In a servo's gearbox, a fixed hardened pin of 2.5 mm carries two gears. Both its ends sit in glass-filled nylon mouldings, which the pin would wear loose. One lining is wanted for both ends.

1. The housings are bosses 7.5 mm across, with blind seats moulded to suit the lining: 3.35 mm deep at the more heavily loaded end and 3.2 mm at the other, each with a 0.3 mm chamfer at its mouth.
2. At stall the more heavily loaded end presses sideways with about 205 N, over some 2.9 mm of pin.
3. The pin must slide in by hand when the case is closed, with no more than 0.03 mm of play.
4. A gear turns against the lining's open face and should not rub on the housing.
5. The lining must stay put when the case is opened for repair.
6. Greased; two per servo, so 40,000 a year.

Straight on the nylon, the pin would press with 205 / (2.5 x 2.9) = 28 MPa. A brass bush 4.5 mm across and 3.5 mm long bears on the nylon over 3.35 - 0.3 - 0.3 = 2.75 mm, between the chamfer at the seat's mouth and its own at the inner end. That spreads the load to 205 / (4.5 x 2.75) = 17 MPa, and still leaves 1.5 mm of boss round the bush.

It is turned from bar, a quick job at this size, and its bore is reamed to 2.52 mm, which gives the pin 0.02 mm of play. The outside is knurled, so that it bites into the nylon and stays there when the pin is drawn out.

The length lets the open face stand a little proud of the housing, and the gear runs on brass. The bore is chamfered by 0.3 mm at that face only, where the pin enters. Both outer edges are chamfered too, so the bush starts straight in its seat.

CAD program (CadQuery, mm):

```python
"""Middle bush. The knurl on its outside is not drawn."""

import cadquery as cq

MID_PIN_D = 2.5
BUSH_D = 4.5
MID_BUSH_L = 3.5
PIN_PLAY = 0.02
EDGE_BREAK = 0.3
pin_d = MID_PIN_D
length = MID_BUSH_L

ring = (
    cq.Workplane("XY")
    .circle(BUSH_D / 2)
    .extrude(length)
    .faces("<Z").edges().chamfer(EDGE_BREAK)
    .faces(">Z").workplane().hole(pin_d + PIN_PLAY)
    .faces(">Z").edges().chamfer(EDGE_BREAK)
)

result = ring
```
